The stand under our switchgear tank consists of two side frames, each with a skid and two legs. Alone they would lean sideways under the tank's 8 kN. Design the member that joins them, one across the front legs and one across the rear: 240 a year.

Measure from the tank's centre line and the concrete pad. Each leg shows a flat, upright face 75 mm wide, from 608 to 683 mm either side of the centre line. Legs are 6 mm steel. Stay between 75 and 225 mm above the pad, over the skids and below the tank's ribs.

The front one has a second duty. Control cables, in a bundle up to 29 mm thick, cross the stand on it. They leave sideways through a hole whose centre is 146 mm above the pad and 27 mm in front of the legs' faces.

The stand is outdoors, close to wet concrete, and gets no upkeep.

Equal angle, 50 x 50 x 5 mm, answers both duties with one saw cut at each end. The upright flange lies flat on the legs and is welded to them. The level flange points outward and makes a shelf for the cables.

The length is 1346 mm, so each end laps its leg by 65 mm and stops 10 mm short of the leg's edge, where the weld needs a land. A lap 65 mm long and 50 mm high holds the corner stiffly, and that keeps the side frames from leaning; a tie held by one bolt at each end would let them pivot.

Beyond the upright flange the shelf is 45 mm wide, enough for the 29 mm bundle. Its middle is 27.5 mm from the legs, in line with the cable hole.

S235 is enough, as the tank's weight goes straight down the legs. The open section drains and lets zinc run off when the welded stand is hot-dip galvanised.

The model, in CadQuery:

```python
"""Cross tie.

z runs along it from the tank's centre line, x points outward from the legs' faces,
and y points up from its underside, which is welded 122.5 mm above the pad.
"""

import cadquery as cq

WELD_LAND = 10
RIB_T = 10
LEG_RIB_X = 600
ANGLE = 75
TIE = 50
TIE_T = 5
SHIM_T = 3
LEG_X = LEG_RIB_X + RIB_T / 2 + SHIM_T
TIE_L = 2 * (LEG_X + ANGLE - WELD_LAND)


def angle_iron(side, t, start, end):
    """The heel lies on the z axis."""
    return (
        cq.Workplane("XY", origin=(0, 0, start))
        .polyline([(0, 0), (side, 0), (side, t), (t, t), (t, side), (0, side)])
        .close()
        .extrude(end - start)
    )


result = angle_iron(TIE, TIE_T, -TIE_L / 2, TIE_L / 2)
```
